On the left of a robot's shoulder, a round opening gives access to the screws of a reducer and to its grease port. This part closes that opening between services. The datum is the centre of its seat.

- The seat is a flat ring in a recess 124 mm in diameter; the opening inside it is 96 mm.
- Eight M4 threads, 9 mm deep, lie on a 110 mm circle, the first at 22.5°.
- Nothing stands out of the opening.
- The shoulder's side lies 12 mm outside the seat at the centre, but only 8 mm outside it at 45 mm below the centre, and the part must not stand beyond it.
- Dry indoor air; occasional knocks from hands and tools.
- 150 a year.

With 12 mm between seat and outer surface at the centre, I choose a shallow dome 9.5 mm high. It resists a knock better than a flat disc of the same wall. The shoulder's side sets the height: a dome 11 mm high would fit at the centre, but 45 mm below it would be 9 mm high, where the side leaves 8 mm, and would stand about 1 mm out. This one is 7.5 mm high there, 0.5 mm inside the side.

The diameter is 122 mm, which leaves 1 mm all round in the recess for print tolerance and paint. The wall is about 3 mm, and 2 mm at the rim. PA12 powder printing gives the hollow dome without a mould, which 150 pieces a year wouldn't repay.

The screws lie only 6 mm inside the edge, where the dome is already curving. Each one therefore gets a flat seat 3 mm above the base, in a recess 9.5 mm wide that takes a 9 mm washer. The recesses run out to the rim, so dirt can be brushed out of them. They are too narrow to give a finger a hold, but the cap needs none: once the screws are out, a push sideways frees it within its 1 mm gap, and it tips out into the hand, as its weight lies outside its lower edge. Walls round them keep the inside closed.

The screws must have button heads (ISO 7380), 2.2 mm high. On a 0.8 mm washer they end 6 mm above the base; at the lowest two, 51 mm below the centre, the shoulder's side leaves about 6.3 mm. Cylinder heads, 4 mm high, would end at 7.8 mm and stand about 1.5 mm out there.

The part in CadQuery (millimetres):

```python
"""Shoulder cap."""

import math
import cadquery as cq

COVER_WALL = 3
CLEARANCE = {3: 3.4, 4: 4.5, 5: 5.5, 6: 6.6, 8: 9}
HEAD = {2.5: (4.5, 2), 3: (5.5, 2.5), 4: (7, 3), 5: (8.5, 4), 6: (10, 5), 8: (13, 6)}  # ISO 4762: head, key
CAP_D = 122
CAP_PCD = 110


def eased(rows, count):
    """Rows at even steps of their first column, on curves that pass through the given ones without overshoot."""
    rates = [[(v - u) / (b[0] - a[0]) for u, v in zip(a, b)] for a, b in zip(rows, rows[1:])]
    slopes = [rates[0], *([2 * p * q / (p + q) if p * q > 0 else 0 for p, q in zip(a, b)] for a, b in zip(rates, rates[1:])), rates[-1]]
    out = []
    for i in range(count):
        s = rows[0][0] + (rows[-1][0] - rows[0][0]) * i / (count - 1)
        k = max(j for j in range(len(rows) - 1) if rows[j][0] <= s)
        h = rows[k + 1][0] - rows[k][0]
        t = (s - rows[k][0]) / h
        out.append([(1 + 2 * t) * (1 - t) ** 2 * a + t * (1 - t) ** 2 * h * p + t * t * (3 - 2 * t) * b + t * t * (t - 1) * h * q
                    for a, b, p, q in zip(rows[k], rows[k + 1], slopes[k], slopes[k + 1])])
    return out


def domed(rows):
    """A dome from rows of (height, radius), revolved; its curve is held at both ends, so that it doesn't swing out beyond the foot."""
    points = [cq.Vector(r, z) for z, r in rows]
    foot, top = points[0], points[-1]
    return (
        cq.Workplane("XZ")
        .moveTo(0, foot.y)
        .lineTo(foot.x, foot.y)
        .spline(points, tangents=[points[1] - foot, top - points[-2]])
        .lineTo(0, top.y)
        .close()
        .revolve(360, (0, 0, 0), (0, 1, 0))
    )


crown = [(0, 0), (4, 0.5), (5, 4), (7.5, 16), (9, 34), (9.5, 48)]  # height, inset; the shoulder's side leaves 8 at an inset of 16, below the centre
m = 4
seat = 3

run = [sum(math.dist(a, b) for a, b in zip(crown[:k], crown[1:])) for k in range(len(crown))]
rows = [row[1:] for row in eased([(s, *point) for s, point in zip(run, crown)], 20)]


def notches(width, floor):
    """Slots that run outward from the screws, from floor up."""
    return (
        cq.Workplane("XY", origin=(0, 0, floor))
        .polarArray(CAP_PCD / 2 + 6, 22.5, 360, 8)
        .slot2D(12 + width, width)
        .extrude(40 - floor)
    )


screws = cq.Workplane("XY").polarArray(CAP_PCD / 2, 22.5, 360, 8).circle(CLEARANCE[m] / 2).extrude(40)

room = domed([(z - COVER_WALL - 0.2, CAP_D / 2 - inset - COVER_WALL / 2) for z, inset in rows]).cut(notches(HEAD[m][0] + 6, -5))

cover = (
    domed([(z, CAP_D / 2 - inset) for z, inset in rows])
    .cut(room)
    .cut(notches(HEAD[m][0] + 2.5, seat))
    .cut(screws)
)

result = cover
```
